This cam turns a tool changer's turret, whose axis crosses the cam's at a right angle, 120 mm away, and which carries six radial rollers, 20 mm across, reaching from 33.5 to 45.5 mm off the turret axis and standing at ±30° to the centre line at rest. In one cam turn it must swing the turret 60° forward (5 to 57°), 180° on (118 to 238°, 40% of the time at steady speed) and 60° back (299 to 351°), by modified sine laws, with 3.3 kN on a roller running and 5.4 kN at rest, and rest play must close when the centres are brought nearer. Measured from the turret axis, it meets a bearing cone at 29 mm on one side and, on the other, a worm wheel at 28 mm (bore 80, four M8 screws and two 8 mm dowels on 110) and a face cam hub at 33 mm; the shaft is 32 mm with a 10 x 8 key, the oil-wetted room is 197 mm across, and 300 are made yearly.

The rim is hollowed to 34.5 mm from the turret axis, so 11 of each roller's 12 mm runs in a track. It wraps 42° to each side, which makes the cam 189 mm across. At rest a tapered rib stands between two rollers. The tracks are 0.035 mm wide of the roller on each side, and bringing the cam 0.07 mm nearer closes both gaps. The track floor lies 5 mm beyond the roller's tip, with 5 mm corner radii.

A 79.98 x 5 mm spigot centres the worm wheel and reaches the face cam's hub; a 1 mm hub meets the bearing on the other side.

The blank is turned from 31CrMoV9, the tracks are milled as the path of a roller, and the cam is nitrided and polished. Contact stress is about 1,360 MPa by estimate, near the limit for a nitrided skin, so life has to be tested. Carburised and ground tracks would carry more, at a higher cost.

CAD program (FreeCAD, mm):

```python
"""Globoidal cam."""

from math import atan2, cos, degrees, hypot, pi, radians, sin, tan

import FreeCAD as App
import Part
from FreeCAD import Vector


def bolt_circle(d, count, start=0):
    return [(d / 2 * cos(a), d / 2 * sin(a)) for a in (radians(start + 360 * k / count) for k in range(count))]


PITCH = {5: 0.8, 6: 1, 8: 1.25, 10: 1.5, 12: 1.75}
TAP_DEEP, DRILL_PAST = {5: 12, 6: 12, 8: 16, 10: 20, 12: 24}, 2  # the drill goes so many pitches deeper
CAM_KEY = (10, 8, 80, 5, 3.3)
ARM_Z = 65
CAM_Z = 185
CENTRES = CAM_Z - ARM_Z
DOWEL_D, DOWEL_DEEP = 8, 20
GRIP = 60
SWINGS = [(5, 57, GRIP, 0), (118, 238, 180, 0.4), (299, 351, -GRIP, 0)]  # pressure angle 45 at most, at the rollers' middle
TRACK_PLAY = 0.035
ROLLER_D = 20
CAM_BORE, CAM_HALF, THROAT, WRAP, TRACK_FLOOR, TRACK_CORNER = 32, 28, 34.5, 42, 50.5, 5
CAM_SPIGOT, CAM_HUB = (79.98, 5), (42, 1)
CAM_CHAMFER = 0.5
CAM_LIP = (CENTRES - THROAT * cos(radians(WRAP)), THROAT * sin(radians(WRAP)))
CAM_SIDE = CENTRES - CAM_HALF / tan(radians(WRAP))
TRACKS = [(-90, 26, 184), (-150, 142, 214), (-210, 170, 514), (-270, 200, 330), (-150, 320, 396)]
WHEEL_BOLTS = bolt_circle(110, 4, 45)
WHEEL_DOWELS = bolt_circle(110, 2)


def bored(shape, x, y, d, depth):
    """A blind hole up into the cam's lower face."""
    return shape.cut(Part.makeCylinder(d / 2, depth, Vector(x, y, -CAM_HALF)))


def tapped(shape, x, y, d):
    depth = TAP_DEEP[d]
    shape = bored(shape, x, y, d, depth)
    return bored(shape, x, y, d - PITCH[d], depth + DRILL_PAST * PITCH[d])


def hub_keyway(bore, key):
    return Part.makeBox(bore / 2 + key[4], key[0], 200, Vector(0, -key[0] / 2, -100))


def modified_sine(t, steady):
    """From 0 to 1, with a stretch at steady speed in the middle."""
    t = min(max(t, 0), 1)
    if t > 0.5:
        return 1 - modified_sine(1 - t, steady)
    u = min(t / (1 - steady), 0.5)
    ramp = pi * u - sin(4 * pi * u) / 4 if u < 0.125 else 2 + pi * u - 2.25 * sin((pi + 4 * pi * u) / 3)
    return ((1 - steady) * (ramp - 4 * pi * u) + 4 * pi * t) / ((1 - steady) * (4 + pi) + 4 * pi * steady)


def travel(moves, angle):
    turns, angle = divmod(angle, 360)
    return sum(size * (turns + modified_sine((angle - start) / (end - start), steady)) for start, end, size, steady in moves)


def rate(moves, angle):
    return (travel(moves, angle + 0.01) - travel(moves, angle - 0.01)) / 0.02


def track_point(roller, angle, r, half):
    """Radius and height at which a roller's skin, r from the turret's axis and half off its own, touches the cam at that angle."""
    turn = angle
    for _ in range(20):  # on a slope it touches ahead of its axis or behind it
        swing = radians(roller + travel(SWINGS, turn))
        slope = atan2(r * rate(SWINGS, turn), CENTRES - r * cos(swing))
        behind, across = half * sin(slope), half * cos(slope)
        out = CENTRES - r * cos(swing) + across * sin(swing)
        turn = angle + degrees(atan2(behind, out))
    return hypot(out, behind), -r * sin(swing) - across * cos(swing)


def spline(points):
    curve = Part.BSplineCurve()
    curve.interpolate(Points=points, Parameters=[float(k) for k in range(len(points))])
    return curve.toShape()


def track_section(roller, angle):
    """What a turret roller sweeps, in a plane through the cam's axis."""
    half, foot = ROLLER_D / 2 + TRACK_PLAY, TRACK_FLOOR - TRACK_CORNER
    flank = [(foot + (THROAT - 3 - foot) * k / 4, half) for k in range(5)]
    corner = [(foot + y, half - TRACK_CORNER + x) for x, y in bolt_circle(2 * TRACK_CORNER, 16)[:5]]
    a = radians(angle)

    def skin(curve, side):
        points = [track_point(roller, angle, r, side * off) for r, off in curve]
        return [Vector(out * sin(a), out * cos(a), z) for out, z in points]

    flank_1, flank_2 = skin(flank, 1), skin(flank, -1)
    corner_1, corner_2 = skin(corner, 1), skin(corner, -1)
    return Part.Wire([
        spline(flank_1[::-1]),
        spline(corner_1),
        Part.makeLine(corner_1[-1], corner_2[-1]),
        spline(corner_2[::-1]),
        spline(flank_2),
        Part.makeLine(flank_2[-1], flank_1[-1]),
    ])


lip, other_lip = CAM_LIP, (CAM_LIP[0], -CAM_LIP[1])
bore_r, hub_r, spigot_r = CAM_BORE / 2, CAM_HUB[0] / 2, CAM_SPIGOT[0] / 2
top, bottom = CAM_HALF + CAM_HUB[1], -CAM_HALF - CAM_SPIGOT[1]
outline = [
    lip,
    (CAM_SIDE, CAM_HALF),
    (hub_r, CAM_HALF),
    (hub_r, top - CAM_CHAMFER),
    (hub_r - CAM_CHAMFER, top),
    (bore_r + CAM_CHAMFER, top),
    (bore_r, top - CAM_CHAMFER),
    (bore_r, bottom + CAM_CHAMFER),
    (bore_r + CAM_CHAMFER, bottom),
    (spigot_r - CAM_CHAMFER, bottom),
    (spigot_r, bottom + CAM_CHAMFER),
    (spigot_r, -CAM_HALF),
    (CAM_SIDE, -CAM_HALF),
    other_lip,
]
outline = [Vector(x, 0, z) for x, z in outline]
throat = Part.Arc(outline[-1], Vector(CENTRES - THROAT, 0, 0), outline[0]).toShape()
profile = Part.Face(Part.Wire(Part.makePolygon(outline).Edges + [throat]))
cam = profile.revolve(Vector(0, 0, 0), Vector(0, 0, 1), 360)

cam = cam.cut(hub_keyway(CAM_BORE, CAM_KEY))
for x, y in WHEEL_BOLTS:
    cam = tapped(cam, x, y, 8)
for x, y in WHEEL_DOWELS:
    cam = bored(cam, x, y, DOWEL_D, DOWEL_DEEP)
for roller, start, end in TRACKS:
    sections = [track_section(roller, a) for a in range(start, end + 1, 2)]
    cam = cam.cut(Part.makeLoft(sections, True, False, False, 8))

result = cam
Part.show(result)
```
